Below each hip drive of an exoskeleton, this part hinges the thigh link to the drive's arm so that the leg can swing sideways. From the pin's axis: the arm ends in a tongue 15.8 mm wide and 12 thick, rounded at 6 mm radius, with shoulders 7 mm above. The pin is 6 mm, fixed in the tongue, with 32.5 mm between head and clip. It turns in two bushes 8 mm outside and 8 long, including a 12 by 1 mm flange, pushed in from the outer ends. The link is a strip 16 by 6 mm that starts 17 mm below the axis, its outer face in the axis's plane, with M4 threads 26 and 41 mm below. The thigh pushes with 45 N along the pin's direction, 183 mm below it and 66 mm inward of it, at the thigh's middle. The hinge must swing 95° each way. Sweat reaches it, and 1,200 are needed a year.

The 45 N push makes 8.2 N m across the pin, so I set the two bushes as far apart as the pin allows. The fork is 30 mm wide, which with two flanges leaves 0.5 mm of play between head and clip. Each bush then carries about 340 N along the leg. Acting 66 mm inward, the push also twists the fork with 3.0 N m, which over the same 24 mm adds 124 N across the leg: about 360 N in all.

The ears are 6 mm thick and the gap is 18. The bushes stand 1 mm into it at each side and guide the tongue with 0.1 mm of play, so aluminium never rubs on aluminium. Beside each 8 mm bore 2 mm of metal is left toward the thigh and away from it, and 340 / 24 = 14 MPa. The ears are rounded at 6 mm about the pin and pass the shoulders until 98°.

Below 17 mm the fork thins to a 6 mm tail, 16 wide, that laps the link with two countersunk screws. At the first screw, bending is about 29 MPa. The twist adds about 20 MPa of shear in the plain tail above it: together 45 MPa at most, against a yield of about 275. It is milled from both sides in 6061-T6, both ears are reamed in line, and it is anodised against sweat.

CAD program (FreeCAD, mm):

```python
"""Hinge fork."""

import FreeCAD as App
import Part
from FreeCAD import Vector

SIDES = (1, -1)  # the pin's two ends
LEAD_IN = 0.3
KNUCKLE_W = 30
KNUCKLE_T = 12
HINGE_BUSH = (8, 8)
FORK_GAP, FORK_FLOOR, FORK_BODY = 18, 9, 17  # the bushes' ends stand 1 into the gap, and guide the tongue with 0.1 of play each
TAIL_L, TAIL_T, TAIL_SCREWS = 48, KNUCKLE_T / 2, (26, 41)  # lap joint with the link
LINK_W = 16


def both_sides(half):
    return [(-x, y) for x, y in half[::-1]] + half


def fork_outline():
    half, top = KNUCKLE_W / 2, KNUCKLE_T / 2
    points = both_sides([(LINK_W / 2, -TAIL_L), (LINK_W / 2, -FORK_BODY), (half, -FORK_FLOOR - 0.5), (half, top), (FORK_GAP / 2, top), (FORK_GAP / 2, -FORK_FLOOR)])
    wire = Part.makePolygon([Vector(x, y, -KNUCKLE_T) for x, y in points + points[:1]])
    outline = Part.Face(wire).extrude(Vector(0, 0, 2 * KNUCKLE_T))
    for y, r in ((FORK_FLOOR, 3.5), (FORK_FLOOR + 0.5, 5), (FORK_BODY, 6), (TAIL_L, 6)):
        outline = outline.makeFillet(r, [e for e in outline.Edges if e.BoundBox.ZLength > KNUCKLE_T and abs(e.CenterOfMass.y + y) < 0.001])
    return outline


def make_hinge_fork():
    """The hinge pin lies on x; z points away from the thigh."""
    top = KNUCKLE_T / 2
    x = -KNUCKLE_W
    sides = Part.makePolygon([Vector(x, y, z) for y, z in ((0, top), (-TAIL_L, top), (-TAIL_L, 0), (-FORK_BODY, 0), (-FORK_BODY, -top), (0, -top))])
    knuckle = Part.Arc(Vector(x, 0, -top), Vector(x, top, 0), Vector(x, 0, top)).toShape()
    profile = Part.Face(Part.Wire(sides.Edges + [knuckle]))
    fork = profile.extrude(Vector(2 * KNUCKLE_W, 0, 0)).common(fork_outline())

    bore = HINGE_BUSH[0] / 2
    fork = fork.cut(Part.makeCylinder(bore, KNUCKLE_W, Vector(-KNUCKLE_W / 2, 0, 0), Vector(1, 0, 0)))
    for s in SIDES:
        fork = fork.cut(Part.makeCone(bore + LEAD_IN, bore, LEAD_IN, Vector(s * KNUCKLE_W / 2, 0, 0), Vector(-s, 0, 0)))

    for y in TAIL_SCREWS:
        fork = fork.cut(Part.makeCylinder(4.5 / 2, TAIL_T, Vector(0, -y, 0)))
        fork = fork.cut(Part.makeCone(9 / 2, 4.5 / 2, (9 - 4.5) / 2, Vector(0, -y, TAIL_T), Vector(0, 0, -1)))
    return fork.removeSplitter()


result = make_hinge_fork()
Part.show(result)
```
